In the liquid trap of a spin coater's vacuum line, air from the wafer chuck must be led down into the bowl, so that drops fall out before the air goes on to the valve. This small tube does that.

It hangs from the roof of a pocket in the trap's aluminium head; measure downward from that roof. On the axis the roof has a hole 6 mm in diameter and 6 mm deep, fed by a 4 mm passage. The air leaves again through a 4 mm hole in the same roof, 13 mm from the axis; a second one opposite leads only to a vacuum switch. The bowl round the tube is 28 mm inside, and its floor is 77 mm down. At least 30 ml of liquid must fit below the tube's end.

The tube must stay in place when the bowl is unscrewed and wiped. It meets photoresist, PGMEA and isopropanol under vacuum. We will need 100 a year.

Length is the main choice. The tube reaches 27 mm down, so its end is that far below the hole by which the air leaves. The bowl keeps 50 mm beneath it, or 616 mm² × 50 mm = 31 ml.

The 4 mm bore continues the head's passage at the same width. Outside, the tube is 8 mm, which leaves 565 mm² between it and the bowl, 45 times the area of the bore. The air rises that much more slowly than it came down, and drops have time to fall.

It is held by a spigot 6.03 mm in diameter, pressed into the 6 mm hole. The spigot is 5 mm long, 1 mm less than the hole, so the shoulder always seats on the roof. A small chamfer leads it in.

The spigot's wall is only 1 mm thick. In plastic it would creep and let go in time; 304 keeps the press fit and resists the solvents without a coating. The tube is turned from bar in one piece.

The part in FreeCAD (millimetres):

```python
"""Dip tube. Its shoulder lies on z = 0. The spigot is drawn plain, at the diameter over its straight knurl, which keeps it in the head when wet."""

import FreeCAD as App
import Part
from FreeCAD import Vector

EDGE = 0.3
DIP_D = 8
DIP_BORE = 4
DIP_L = 27
DIP_SEAT_D = 6
DIP_SEAT_L = 5
DIP_PRESS = 0.03


def half_section(*points):
    """The half section of a round piece, as (radius, height)."""
    corners = [Vector(r, 0, z) for r, z in points]
    return Part.Face(Part.makePolygon(corners + corners[:1]))


def land(r, low, high, below=0, above=0, slope=1):
    """One diameter of a turned outline, with a chamfer below and above: negative in a bore, and slope times as long as deep."""
    start = [(r - below, low), (r, low + abs(below) * slope)] if below else [(r, low)]
    finish = [(r, high - abs(above) * slope), (r - above, high)] if above else [(r, high)]
    return start + finish


def turned_section(outside, inside):
    return half_section(*outside, *reversed(inside))


DIP_OUTSIDE = [*land(DIP_D / 2, -DIP_L, 0, EDGE), *land((DIP_SEAT_D + DIP_PRESS) / 2, 0, DIP_SEAT_L, 0, 0.2, slope=3)]
DIP_INSIDE = land(DIP_BORE / 2, -DIP_L, DIP_SEAT_L)

tube = turned_section(DIP_OUTSIDE, DIP_INSIDE).revolve(Vector(0, 0, 0), Vector(0, 0, 1), 360)

result = tube
Part.show(result)
```
